- Fills the slot between a swinging lid and the roof's edge, so that no finger enters: 8 mm at most.
- Datum: the hinge axis. y toward the lid's free edge, z up, lid shut, in mm.
- The roof's edge is at y 17, from z 11 to 14. Beyond 178 to either side of the middle it curves down, by 3.7 at 202.
- The lid's ASA skirt has its inner face at y 25.8, leaning 3° toward the free edge's side at the top; it is straight for 404. Behind it are 2.3 of room, up to z 12. A soft wedge on its outer face keeps the slot under 5 until the lid is 44° up.
- The lid's underside is at z −1.8. It turns up by 95°.
- Below, a deck lies at z −24, with its edge turned up at y 15, and a soft seal begins at y 29.
- Load: a child's poking finger. Sun, frost and rain.
- 100 a year.

The roof's edge stays put while the lid turns, so the guard is a curve about nearly the same axis. Its inner radius is 22 mm, with the centre some 4 mm from the hinge. The surface therefore runs 25 to 26 mm from the axis, and the roof's upper corner stands at √(17² + 14²) = 22 mm. That leaves a slot of 3 to 4 mm from about 44° of opening, when the guard comes up to the roof's edge; until then the wedge on the skirt does the work. At the guard's two ends the roof has curved down by 3.7 mm, its corner stands at √(17² + 10.3²) = 19.9 mm, and the slot is 5 to 6 mm.

The curve spans 53°. With the lid at 95°, its end has swung up to about y 17.5, z 18, and stands 4 mm from the roof's corner; where the roof has curved down, at the guard's two ends, it is 7.6 mm, just inside the 8 mm allowed. So the slot stays narrow right to the end of travel, and when shut the guard still clears the deck's floor by 3 mm and its turned-up edge by 1.3 mm.

It is 2 mm ASA, like the skirt, cut flat and bent hot. A 10 mm tab is bonded inside the skirt along the full 404 mm.

CAD program (build123d, mm):

```python
"""Lid guard. Its tab is bonded inside the skirt. The roof's edge runs along its curve, so that the slot stays too narrow for a finger.

The origin is at the foot of the tab's bonded face, at mid-length, with z up the skirt. In the shut lid it lies at y 25.9, z -1.9 from the hinge axis, and the part leans 3 degrees with the skirt.
"""

from build123d import *

LID = (444, 456)
LID_R = 20
LID_SHEET = 2
GUARD_L, GUARD_TAB, GUARD_R, GUARD_ANGLE = LID[0] - 2 * LID_R, 10, 22, 53  # it curves round the hinge's axis below the lid's edge


def sector(r, start, angle):
    with BuildSketch() as fan:
        with BuildLine():
            arc = CenterArc((0, 0), r, start, angle)
            Polyline(arc @ 1, (0, 0), arc @ 0)
        make_face()
    return fan.sketch


with BuildPart() as guard:
    with BuildSketch(Plane.YZ):
        with Locations((-GUARD_R, 0)):
            add(sector(GUARD_R + LID_SHEET, -GUARD_ANGLE, GUARD_ANGLE))
            Circle(GUARD_R, mode=Mode.SUBTRACT)
        Rectangle(LID_SHEET, GUARD_TAB, align=(Align.MIN, Align.MIN))
    extrude(amount=GUARD_L / 2, both=True)

result = guard.part
```
